Cover for the toy's right-hand gear train. It carries the outer ends of the shafts and keeps grease in. Datum: x outward from the mid-plane, y back from the wheel axle, z up from the floor.

The frame's face is x = 15.4, with 3.9 mm spigots, 0.9 mm high and bored for 2.3 mm screws, at (y, z) = (8.6, 10.6) and (8.6, 53.1).

| Shaft | y, z | Largest gear, outer end |
|---|---|---|
| Motor pinion | 2.65, 26.45 | 5.3, x 20.55 |
| 1.5 pin to x 24.2 | -2.2, 34.6 | 15.7, x 21.7 |
| 1.5 pin to x 26.1 | -11.3, 30.4 | 15.7, x 24.2 |
| 1.5 pin to x 28.1 | -10.5, 20.4 | 15.7, x 26.7 |
| Axle, 2.5 journal to x 32.5 | 0, 20 | 16.7, x 26.7 |

The 15.7 mm wheels end by x = 22.7; 6.3 mm pinions follow. The axle's inner bearing is centred at x = 18.8. The wheel puts 1.1 N on the axle at x = 37, and the teeth up to 7.3 N at x = 25. Stay within x = 30, except in a 5.1 mm opening round the axle. The left train mirrors this one, but its motor pinion is at z = 42.75. 100,000 a year.

The wheel hangs outside its bearings, so the axle's bore is as long as the space allows: 2.6 mm across and 5.75 mm long, ending in a 5 mm nose that fills the opening in the body. It carries about 1.1 × 18.2 / 10.9 = 1.8 N from the wheel and at most 7.3 × 6.2 / 10.9 = 4.2 N from the teeth, together 0.4 MPa on the greased journal, so ABS will do without a bush.

The cover is a moulded shell with 1.2 mm walls and, at the frame's face, 0.45 mm round the gears. Draft and a 0.12 mm step in the wall bring that down to 0.2 mm round the output gear. It has two depths, shallow over the large wheels and deeper over the last pinions and the output gear, which saves room in the body. Outer edges are rounded by 2 mm.

The three pins end in blind 1.6 mm bores, so they can't work out. Two ears, 2.4 mm thick, fit over the frame's spigots, which line up the bores before the screws go in.

The room reaches up to the height of the left train's pinion too. That makes the two covers exact mirror images.

The part in CadQuery (millimetres):

```python
"""Right gear cover. It is built at negative x: outward, the brief's +x, is -x here."""

import math
import cadquery as cq

BOSS_DRAFT = 0.6
COVE = 0.6  # radius of inside corners between thin walls
CLEAR_D = 2.6
WHEEL_R = 20
PACK_Y = (14.7, 26.8)
MODULE = 0.5
SHIFT = 0.3
MOTOR_TEETH, SMALL_TEETH, LARGE_TEETH, OUTPUT_TEETH = 8, 10, 30, 32
GEAR_W, OUTPUT_W, GEAR_GAP, GEAR_PLAY, FIRST_GEAR_X = 1.9, 3.4, 0.6, 0.15, 15.8
GEAR_PIN = (1.5, 10)
PIN_SUNK = (1.6, 2.2, 2.7)
PIN_BORES = (1.55, 1.6)
JOURNAL_D = 2.5
AXLE_PLAY = 0.1
END_PLAY = 0.35
MOTOR_D = 20.1
MOTOR_LENGTH = 27.3
MOTOR_PLAY = 0.1
MOTOR_Z = 34.6
MOTOR_PITCH = 16.3
SECOND_PIN_ANGLE = 205
FRAME_X, COVER_T, COVER_GAP, COVER_EDGE_R = (MOTOR_LENGTH / 2 + MOTOR_PLAY / 2, 15.4), 1.2, 0.45, 2
COVER_SCREW_Y, COVER_SCREW_Z, COVER_EAR_R, COVER_EAR_T, SPIGOT_D = 8.6, (10.6, 53.1), 3, 2.4, 3.9
COVER_NOSE_D = 5
COVER_NOSE_X = (30, 32.6)
FOAM_FITTED = 2
SIDES = (-1, 1)
AXLE = (0, WHEEL_R)
FIRST_CENTRES, CENTRES, LAST_CENTRES = (MODULE * teeth / 2 for teeth in (MOTOR_TEETH + LARGE_TEETH, SMALL_TEETH + LARGE_TEETH, SMALL_TEETH + OUTPUT_TEETH))
MOTOR_Y = PACK_Y[0] - FOAM_FITTED - MOTOR_D / 2
MOTORS = [(MOTOR_Y, MOTOR_Z + side * MOTOR_PITCH / 2) for side in SIDES]  # the lower one drives the right wheel
FIRST_PIN = (MOTOR_Y - math.sqrt(FIRST_CENTRES ** 2 - (MOTOR_PITCH / 2) ** 2), MOTOR_Z)
COVER_SCREWS = [(COVER_SCREW_Y, z) for z in COVER_SCREW_Z]
GEAR_LENGTH = GEAR_W + GEAR_GAP + OUTPUT_W
GEAR_X = [FIRST_GEAR_X + k * (GEAR_W + GEAR_GAP) for k in range(3)]
PIN_X = [x - sunk for x, sunk in zip(GEAR_X, PIN_SUNK)]


def slope(degrees):
    return math.tan(math.radians(degrees))


def polar(centre, radius, degrees):
    return centre[0] + radius * math.cos(math.radians(degrees)), centre[1] + radius * math.sin(math.radians(degrees))


def turned(spot, *steps):
    """A round boss or hole along x, through steps of (place, diameter)."""
    corners = [(steps[0][0], 0), *((at, d / 2) for at, d in steps), (steps[-1][0], 0)]
    return cq.Workplane("XY", origin=(0, *spot)).polyline(corners).close().revolve(360, (0, 0, 0), (1, 0, 0))


def post(spot, d, tip, root, draft=BOSS_DRAFT):
    """A drafted boss or core pin, d across at its tip."""
    return turned(spot, (tip, d), (root, d + 2 * abs(root - tip) * slope(draft)))


def hull(circles, x, grow=0.0):
    """The outline round circles (y, z, radius), given anticlockwise, at x."""
    circles, runs = [((u, v), r + grow) for u, v, r in circles], []
    for (a, ra), (b, rb) in zip(circles, circles[1:] + circles[:1]):
        out = bearing(a, b) - math.degrees(math.acos((ra - rb) / math.dist(a, b)))
        runs.append((polar(a, ra, out), polar(b, rb, out)))
    outline = cq.Workplane("YZ", origin=(x, 0, 0)).moveTo(*runs[0][0])
    for (_, end), (onward, _) in zip(runs, runs[1:] + runs[:1]):
        outline = outline.lineTo(*end).tangentArcPoint(onward, relative=False)
    return outline.close().val()


def block(circles, start, end, draft=0.0, grow=0.0):
    """A rounded block whose outline shrinks by the draft from start to end."""
    shrink = abs(end - start) * slope(draft)
    return cq.Workplane(obj=cq.Solid.makeLoft([hull(circles, start, grow), hull(circles, end, grow - shrink)], True))


def pins():
    """Where the three gear pins stand: each is one centre distance from the next, and the last from the axle."""
    second = polar(FIRST_PIN, CENTRES, SECOND_PIN_ANGLE)
    span = math.dist(second, AXLE)
    corner = math.degrees(math.acos((CENTRES ** 2 + span ** 2 - LAST_CENTRES ** 2) / (2 * CENTRES * span)))
    return [FIRST_PIN, second, polar(second, CENTRES, bearing(second, AXLE) - corner)]


def bearing(a, b):
    return math.degrees(math.atan2(b[1] - a[1], b[0] - a[0]))


def tip_radius(teeth):
    return MODULE * (teeth / 2 + 1 + (SHIFT if teeth < 17 else -SHIFT))


def chamber():
    """The circles that the gears of one side sweep, with their running gap."""
    _, second, third = pins()
    teeth = ((third, LARGE_TEETH), (AXLE, OUTPUT_TEETH), (MOTORS[1], MOTOR_TEETH), (second, LARGE_TEETH))
    return [(*spot, tip_radius(count) + COVER_GAP) for spot, count in teeth]


def socket_hole(spot, d, mouth, end):
    """A hole along x for a pin or axle, with its lead-in."""
    return turned(spot, (mouth, d + 0.5), (mouth + math.copysign(0.3, end - mouth), d), (end, d))


def cover_rooms(edge_r, grow=0.0):
    """The cover's two depths: over the whole train, and over its last two pinions and the output gear."""
    third, axle, _, second = chamber()
    small = tip_radius(SMALL_TEETH) + COVER_GAP
    rooms = ((chamber(), GEAR_W, 0), ([(*third[:2], small), axle, (*second[:2], small)], GEAR_LENGTH, 0.12))
    return [
        block(circles, FRAME_X[1], GEAR_X[2] + length + COVER_GAP + grow, BOSS_DRAFT, grow - shy).faces(">X").edges().fillet(edge_r)
        for circles, length, shy in rooms
    ]


def make_left_gear_cover():
    face, floors = FRAME_X[1], [x + GEAR_LENGTH + GEAR_PLAY for x in GEAR_X]
    ends = [x + GEAR_PIN[1] + END_PLAY for x in PIN_X]
    low, high = (GEAR_X[2] + length + COVER_GAP for length in (GEAR_W, GEAR_LENGTH))
    roofs = (low, high, high)

    shallow, deep = cover_rooms(COVER_EDGE_R, COVER_T)
    cover = shallow.union(deep)
    for spot, root, r in zip(COVER_SCREWS, (AXLE, MOTORS[1]), (6, 3.9)):
        cover = cover.union(block([(*spot, COVER_EAR_R), (*root, r)], face, face + COVER_EAR_T))
    for spot, end, roof in zip(pins(), ends, roofs):
        cover = cover.union(post(spot, 3.6, end + 0.9, roof))
    cover = cover.union(turned(AXLE, (floors[2], 7.1), (COVER_NOSE_X[0], 7), (COVER_NOSE_X[0], COVER_NOSE_D), (COVER_NOSE_X[1], COVER_NOSE_D)))

    for room in cover_rooms(COVE):
        cover = cover.cut(room)

    for spot, floor, roof in zip(pins(), floors, roofs):
        cover = cover.union(post(spot, 3.6, floor, roof + 0.5))
    cover = cover.union(post(AXLE, 4.4, floors[2], high + 0.5))

    for spot, floor, end in zip(pins(), floors, ends):
        cover = cover.cut(socket_hole(spot, PIN_BORES[1], floor, end))
    cover = cover.cut(socket_hole(AXLE, JOURNAL_D + AXLE_PLAY, floors[2], COVER_NOSE_X[1]))
    for spot in COVER_SCREWS:
        cover = cover.cut(turned(spot, (face, SPIGOT_D + 0.1), (face + 1, SPIGOT_D + 0.1), (face + 1, CLEAR_D), (face + COVER_EAR_T, CLEAR_D)))
    return cover


result = make_left_gear_cover().mirror("YZ")
```
